This link runs from a drone's landing gear up to one of its arms and steadies both. Four per aircraft make 200 a year.

Both ends bolt with M6 against flat faces that lie in one upright plane. From the lower hole, the upper one is 324 mm outward and 254 mm higher. At the top, a collar's ring comes down to 24 mm above the hole. At the bottom, a tube's surface lies 26 mm below the hole. Between the ends, 20 mm is free on each side of the plane.

In a hard landing it may carry a whole leg's share, 795 N upright, which is 1.3 kN along the link, as push or pull. In flight it holds its arm down: the rotor lifts with up to 560 N, 940 mm outward of the upper hole, and the hub grips the arm 340 mm inward of that hole. This can pull the link with up to 4.7 kN. It lives outdoors, and water must not stay trapped in it. Keep it light.

With a stiff grip at the hub, the rotor's pull is at most 560 × (3 × 1280 - 340) / (2 × 340) = 2.9 kN upright, or 4.7 kN along the link. A light link for 1.3 kN of push and 4.7 kN of pull suggests a tube, and pressing its ends flat saves separate end fittings. It is 6061, 25 × 1.5 mm, cut to length, pressed while soft, then hardened to T6 and drilled.

The holes are √(324² + 254²) = 412 mm apart. Between pinned ends the round part would buckle only at about 31 kN, so push is no concern there. Across a hole, the 3 mm flat keeps (38.4 - 6.6) × 3 = 95 mm², or 49 MPa at 4.7 kN, where 6061-T6 yields at 240 MPa or more. Behind the hole, 2 × 6.7 × 3 = 40 mm² shears at 117 MPa, against a shear strength of about 200 MPa.

Each flat is 32 mm long and runs 10 mm past its 6.6 mm hole. At 38° its corner rises 21 mm above the hole centre, inside the 24 mm allowed. A 30 mm taper leads from flat to round.

A 3 mm hole 37 mm from each end goes right through the taper from edge to edge. The hollow is 3.8 mm high there, so the drill runs clear of its walls. The lower hole opens at the bottom of the hollow, whichever way round the link is fitted, and less than a drop stays below it; a hole in the tube's side, 70 mm from the end, would trap about 10 ml. Across a drain hole 113 - 2 × 3 × 1.7 = 103 mm² is left, more than across a bolt hole.

The part in build123d (millimetres):

```python
"""Strut. The origin is midway between the two holes; x runs along the link toward the upper hole, and z is square to the flats."""

import math
from build123d import *

ARMS = 8
ARM_PITCH = 360 / ARMS
ARM_Z = 960
COLLAR_R = 660
CLEAR = {3: 3.4, 4: 4.5, 5: 5.5, 6: 6.6, 8: 9}
PLATE_T = 3
HUB_GAP = 62
DECK_Z = HUB_GAP / 2 + PLATE_T
BELLY_Z = -DECK_Z
LUG_W = 20
STRUT_PINCH_Z = -54
BRACE_D, BRACE_WALL, FLAT_L, FLAT_END, DRAIN_D, DRAIN_AT = 25, 1.5, 32, 10, 3, 37
SKID_X = 520
SKID_Z = 26
LEG_XY = 203
PAD_T = 5
LEG_TOP_Z = ARM_Z + BELLY_Z - PAD_T
LEG_SPLAY = math.degrees(math.atan2(SKID_X - LEG_XY, LEG_TOP_Z - SKID_Z))
SIDE_RAIL_Z = 612
TAB_T = 8
TAB_HOLE_Z = 40


def leg_x(z):
    return LEG_XY + (LEG_TOP_Z - z) * math.tan(math.radians(LEG_SPLAY))


TAB_Y = LUG_W / 2 - TAB_T / 2
TAB_R = (leg_x(SIDE_RAIL_Z) - TAB_Y * math.sin(math.radians(ARM_PITCH / 2))) / math.cos(math.radians(ARM_PITCH / 2))
STRUT_RUN, STRUT_RISE = COLLAR_R - TAB_R, ARM_Z + STRUT_PINCH_Z - SIDE_RAIL_Z - TAB_HOLE_Z
STRUT_SPAN = math.hypot(STRUT_RUN, STRUT_RISE)
HIGH = (Align.CENTER, Align.CENTER, Align.MAX)


def holes(plane, spots, d, depth):
    with Locations(plane), Locations(*spots):
        Cylinder(d / 2, depth, align=HIGH, mode=Mode.SUBTRACT)


def block(xs, ys, zs, mode=Mode.ADD):
    with Locations((sum(xs) / 2, sum(ys) / 2, sum(zs) / 2)):
        Box(abs(xs[1] - xs[0]), abs(ys[1] - ys[0]), abs(zs[1] - zs[0]), mode=mode)


def tube(d, wall, xs):
    with BuildSketch(Plane.YZ.offset(xs[0])) as section:
        Circle(d / 2)
        Circle(d / 2 - wall, mode=Mode.SUBTRACT)
    extrude(section.sketch, amount=xs[1] - xs[0])


span = STRUT_SPAN

half, width, taper = span / 2 + FLAT_END, math.pi * (BRACE_D - BRACE_WALL) / 2 + BRACE_WALL, 1.2 * BRACE_D
turns = [90 * k + s for k in range(4) for s in (-1, 1)]

def transition(x0, x1, wall):
    flat = Wire.make_rect(width - 2 * wall, max(2 * (BRACE_WALL - wall), 0.2))
    flat = flat.fillet_2d(0.08, flat.vertices())
    arcs = [Edge.make_circle(BRACE_D / 2 - wall, start_angle=a, end_angle=b) for a, b in zip(turns, [*turns[1:], turns[0] + 360])]
    return Solid.make_loft([Plane.YZ.offset(x0) * flat, Plane.YZ.offset(x1) * Wire(arcs)], ruled=True)

with BuildPart() as piece:
    tube(BRACE_D, BRACE_WALL, (FLAT_L + taper - half, half - FLAT_L - taper))
    for s in (1, -1):
        ends = (s * (half - FLAT_L), s * (half - FLAT_L - taper))
        add(transition(*ends, 0) - transition(*ends, BRACE_WALL))
        block((s * half, ends[0]), (-width / 2, width / 2), (-BRACE_WALL, BRACE_WALL))
    holes(Plane.XY.offset(BRACE_WALL), [(span / 2, 0), (-span / 2, 0)], CLEAR[6], 2 * BRACE_WALL)
    # The drains go through both edges of a taper, since either edge may be the lower one.
    holes(Plane.XZ.offset(width / 2), [(half - DRAIN_AT, 0), (DRAIN_AT - half, 0)], DRAIN_D, width)

result = piece.part
```
